Needed 400 times a year, this pulley turns the spline nut of a robot's upright 16 mm tool shaft. The nut's upper end (z 0) is a 36 mm round with six M4 threads, 10 mm deep, on a 30 mm circle. A 15 mm wide 3GT belt, centred at z 8, comes from a 16-tooth pinion 151.5 mm away and must be geared down 3.75:1; the peak torque here is 6 N m, at 120 rpm. Fixed screw heads stand below z −3, another pulley runs above z 19, and the room round the belt is 66 mm across. During assembly the slack belt has to hang in place by itself.

16 × 3.75 gives 60 teeth, 57.3 mm on the pitch line, and a belt pull of 6 / 0.0287 = 209 N. Stock toothed bar in 6061 exists for this, so the part is turned from it and drilled; no teeth need cutting.

A 36 mm seat, 2 mm deep, centres it on the nut. Six M4 screws stand in a well 8 mm deep, so their heads stay below the top, which ends 1 mm short of the pulley above. The web under them is 10 mm. The middle is open at 18 mm, which clears the shaft by 1 mm.

On an upright axis the belt tends to sink, and it spans about ten pinion diameters, so it can also climb. I therefore turn a 48 mm spigot at each end for a pressed flange, 61 mm across, and stake its edge over. The teeth are 17 mm long, which leaves 1 mm on each side of the belt. The lower flange also holds the slack belt.

The model, in FreeCAD:

```python
"""Spline pulley. z = 0 is its lower end, 2 mm below the nut's upper end: the belt's middle, z 8 in the brief, is z 10 here."""

import math

import FreeCAD as App
import Part
from FreeCAD import Vector

LEAD_IN = 0.5  # chamfer at the mouth of the nut's seat
CLEAR = {3: 3.4, 4: 4.5, 5: 5.5, 6: 6.6, 8: 9}
NUT_D = 36
NUT_BOLTS = 6
SPLINE_PCD = 30
QUILL_HOLE = 18
BELT_PITCH = 3  # 3GT
TEETH = 60
PITCH_LINE = 0.381
GAP_DEPTH, GAP_R, GAP_FLANK, GAP_TIP_R = 1.2, 0.9, 10, 0.3  # the 3GT groove, for a belt tooth of R0.85 x 1.14
PULLEY_SEAT = 2
PULLEY_FLANGE_T = 1
FLANGE_BORE = 48
STAKE = 0.5
SPIGOT_L = PULLEY_FLANGE_T + STAKE
PULLEY_H = 20
WELL_D = 42
WELL_DEPTH = 8


def ring(pcd, count, start=0, x=0):
    """The points of a bolt circle."""
    turns = [math.radians(start + 360 * k / count) for k in range(count)]
    return [(x + pcd / 2 * math.cos(t), pcd / 2 * math.sin(t)) for t in turns]


def bore(d, depth, z, x=0, y=0):
    """A cylinder that goes down from z."""
    return Part.makeCylinder(d / 2, depth, Vector(x, y, z - depth))


def tip_radius(pitch, teeth):
    return pitch * teeth / (2 * math.pi) - PITCH_LINE


def toothed(pitch, teeth):
    """The outline of a 3GT pulley: round-bottomed grooves, flanks that open toward the rim, and rounded tips."""
    tip, flank = tip_radius(pitch, teeth), math.radians(GAP_FLANK)
    x, y = tip - GAP_DEPTH + GAP_R * (1 - math.sin(flank)), GAP_R * math.cos(flank)  # where bottom and flank meet
    foot = Vector(x, y, 0)
    along = Vector(math.cos(flank), math.sin(flank), 0)
    normal = Vector(-math.sin(flank), math.cos(flank), 0)

    # the tip's rounding touches the flank and the rim
    p = foot + normal * GAP_TIP_R
    s = p.dot(along)
    centre = p + along * (math.sqrt(s**2 - p.dot(p) + (tip - GAP_TIP_R) ** 2) - s)
    outward = centre * (1 / centre.Length)
    halfway = outward - normal
    halfway.normalize()
    flank_end = centre - normal * GAP_TIP_R
    middle = centre + halfway * GAP_TIP_R
    rim = outward * tip

    def low(v):
        return Vector(v.x, -v.y, 0)

    step = 360 / teeth
    half_step = math.radians(step / 2)
    tip_middle = Vector(tip * math.cos(half_step), tip * math.sin(half_step), 0)
    next_rim = App.Rotation(Vector(0, 0, 1), step).multVec(low(rim))
    groove = [
        (low(rim), low(middle), low(flank_end)),
        (low(flank_end), low(foot)),
        (low(foot), Vector(tip - GAP_DEPTH, 0, 0), foot),
        (foot, flank_end),
        (flank_end, middle, rim),
        (rim, tip_middle, next_rim),
    ]
    edges = []
    for k in range(teeth):
        turn = App.Rotation(Vector(0, 0, 1), k * step)
        for points in groove:
            points = [turn.multVec(v) for v in points]
            curve = Part.Arc(*points) if len(points) == 3 else Part.LineSegment(*points)
            edges.append(curve.toShape())
    return Part.Face(Part.Wire(edges))


def flange_spigot(flange_bore, z, side):
    """The seat of a flange at the upper (side 1) or lower end z of a pulley; a ring punch drives its edge out over the flange."""
    r = flange_bore / 2
    edge = [(r, STAKE), (r + STAKE, STAKE), (r + STAKE, 0), (r - STAKE, 0), (r - 2 * STAKE, STAKE), (r - 3 * STAKE, 0)]
    points = [Vector(a, 0, z - side * b) for a, b in [(0, SPIGOT_L), (r, SPIGOT_L), *edge, (0, 0)]]
    half = Part.Face(Part.makePolygon(points + points[:1]))
    return half.revolve(Vector(0, 0, 0), Vector(0, 0, 1), 360)


teeth = toothed(BELT_PITCH, TEETH)
teeth.translate(Vector(0, 0, SPIGOT_L))
pulley = teeth.extrude(Vector(0, 0, PULLEY_H - 2 * SPIGOT_L))
pulley = pulley.fuse(flange_spigot(FLANGE_BORE, PULLEY_H, 1))
pulley = pulley.fuse(flange_spigot(FLANGE_BORE, 0, -1)).removeSplitter()

# the nut's seat, with a lead-in
pulley = pulley.cut(bore(NUT_D, PULLEY_SEAT, PULLEY_SEAT))
pulley = pulley.cut(Part.makeCone(NUT_D / 2 + LEAD_IN, NUT_D / 2, LEAD_IN))

pulley = pulley.cut(bore(WELL_D, WELL_DEPTH, PULLEY_H))
pulley = pulley.cut(bore(QUILL_HOLE, PULLEY_H, PULLEY_H))
for x, y in ring(SPLINE_PCD, NUT_BOLTS):
    pulley = pulley.cut(bore(CLEAR[4], PULLEY_H, PULLEY_H, x, y))

result = pulley.removeSplitter()
Part.show(result)
```
